The hub cap closes the outer end of a rover's wheel hub and carries the drive torque, 7 N m at stall, from a hexagon socket into the wheel. Yearly need: 12.

Datum is the outer face of the wheel's nave, with outward positive. The nave has a 41 mm bore and six M3 screw places on a 49 mm circle, lined with metal sleeves. The hexagon socket is a steel disc, 26.9 mm across, lying from 2.5 to 7 mm; it has five M3 threads on a 22 mm circle. Through it comes the drive's hexagon, 14.8 mm over its corners. Its tip reaches 7 mm and may float 1 mm further out. Inboard of the socket the drive needs a clear space 22 mm across.

To hold the wheel still, crews use a spanner with 2 mm pins on a 22 mm circle. Dust and light rain reach the outside.

Torque enters on a 22 mm circle and leaves on a 49 mm one, so the cap is a boss on a flange, turned from 6061 bar.

The flange is 56 mm across and 3 mm thick, with six 3.4 mm holes. A 40.6 mm pilot guides it into the nave. The boss is 30 mm across and 11 mm high. Its 27 mm seat takes the socket and ends at 7 mm; a further recess, 16 mm across and 1 mm deep, leaves room for the hexagon's float.

Five screws pull the socket against the seat's floor. At 7 N m each bears 7000/11/5 = 127 N. Their counterbores are 2.5 mm deep, which leaves 1.5 mm under the heads; these stand 0.5 mm proud.

Four blind holes, 2.2 mm across and 2 mm deep, lie between the screws for the spanner. Being blind, they let no dust in. Holes only as wide as the spanner's 2 mm pins would leave no play for these to enter; at 2.2 mm they have 0.1 mm all round. A shallow centre hole and one radial slot complete the face.

The model, in FreeCAD:

```python
"""Hub cap."""

import math
import FreeCAD as App
import Part
from FreeCAD import Vector


def polar(radius, angle):
    return radius * math.cos(math.radians(angle)), radius * math.sin(math.radians(angle))


def ring(count, diameter, start=0):
    return [polar(diameter / 2, start + 360 * k / count) for k in range(count)]


CLEAR = {2.5: 2.9, 3: 3.4, 4: 4.5, 5: 5.5}
DRILL_POINT = 118
RIM_Y = 147
RIM_W = 80
NAVE_BORE = 41
WHEEL_SCREWS = ring(6, 49)
DOG_Y = 222
CAP_Y = RIM_Y + RIM_W
HUB_D = 56
DOG_T = 6.5
DOG_L = 12
END_FLOAT = 1
DOG_SCREWS, SOCKET_Y, SOCKET_T, SOCKET_SEAT = ring(5, 22, 36), DOG_Y + DOG_T + END_FLOAT, DOG_L - DOG_T - END_FLOAT, 27
CAP_T, BOSS_D, BOSS_H, BOSS_SINK, BOSS_SINK_D = 3, 30, 11, 2.5, 6
CAP_SEAT, CAP_ROOM = SOCKET_Y + SOCKET_T - CAP_Y, 16
CAP = [(SOCKET_SEAT, -3, 0.4), (NAVE_BORE - 0.4, -3, 0.5), (NAVE_BORE - 0.4, 0), (HUB_D, 0, 0.3), (HUB_D, CAP_T, 0.5), (BOSS_D, CAP_T), (BOSS_D, BOSS_H, 0.6), (0, BOSS_H),
       (0, CAP_SEAT + END_FLOAT), (CAP_ROOM, CAP_SEAT + END_FLOAT), (CAP_ROOM, CAP_SEAT), (SOCKET_SEAT, CAP_SEAT)]
PEG_HOLES, PEG_D, PEG_DEPTH, BOSS_EYE = ring(5, 22)[1:], 2.2, 2, 4  # for the spanner's 2 mm pins, with play; blind, like the eye between them
BOSS_SLOT_W, BOSS_SLOT_DEPTH = 1.5, 1.5


def chamfered(profile):
    """A turned outline as points (radius, 0, z), with its chamfers cut."""
    points, cut = [Vector(d / 2, 0, z) for d, z, *_ in profile], []
    for k, (_, _, *size) in enumerate(profile):
        beside = (points[k - 1], points[(k + 1) % len(points)])
        cut += [points[k] + (p - points[k]).normalize() * size[0] for p in beside] if size else [points[k]]
    return cut


def turned(points):
    """A solid turned about Z from an outline in the XZ plane."""
    face = Part.Face(Part.makePolygon(points + points[:1]))
    return face.revolve(Vector(0, 0, 0), Vector(0, 0, 1), 360)


def on_top(points, z):
    return [Vector(x, y, z) for x, y in points]


def point_length(d):
    return d / 2 / math.tan(math.radians(DRILL_POINT / 2))


def drill(shape, places, d, depth, point=True):
    """Holes from each place down along z, depth deep at full size."""
    tip = point_length(d) * point
    bit = turned([Vector(0, 0, 0), Vector(0, 0, -depth - tip), Vector(d / 2, 0, -depth), Vector(d / 2, 0, 0)])
    return shape.cut([bit.translated(place) for place in places]).removeSplitter()


cap = turned(chamfered(CAP))
cap = drill(cap, on_top(WHEEL_SCREWS, CAP_T), CLEAR[3], CAP_T)
cap = drill(cap, on_top(DOG_SCREWS, BOSS_H), CLEAR[3], BOSS_H - CAP_SEAT, point=False)
cap = drill(cap, on_top(DOG_SCREWS, BOSS_H), BOSS_SINK_D, BOSS_SINK, point=False)
cap = drill(cap, on_top(PEG_HOLES, BOSS_H), PEG_D, PEG_DEPTH)
cap = drill(cap, [Vector(0, 0, BOSS_H)], BOSS_EYE, BOSS_SLOT_DEPTH, point=False)
slot = Part.makeBox(BOSS_D / 2 + 1, BOSS_SLOT_W, BOSS_SLOT_DEPTH, Vector(0, -BOSS_SLOT_W / 2, BOSS_H - BOSS_SLOT_DEPTH))
cap = cap.cut(slot).removeSplitter()

result = cap
Part.show(result)
```
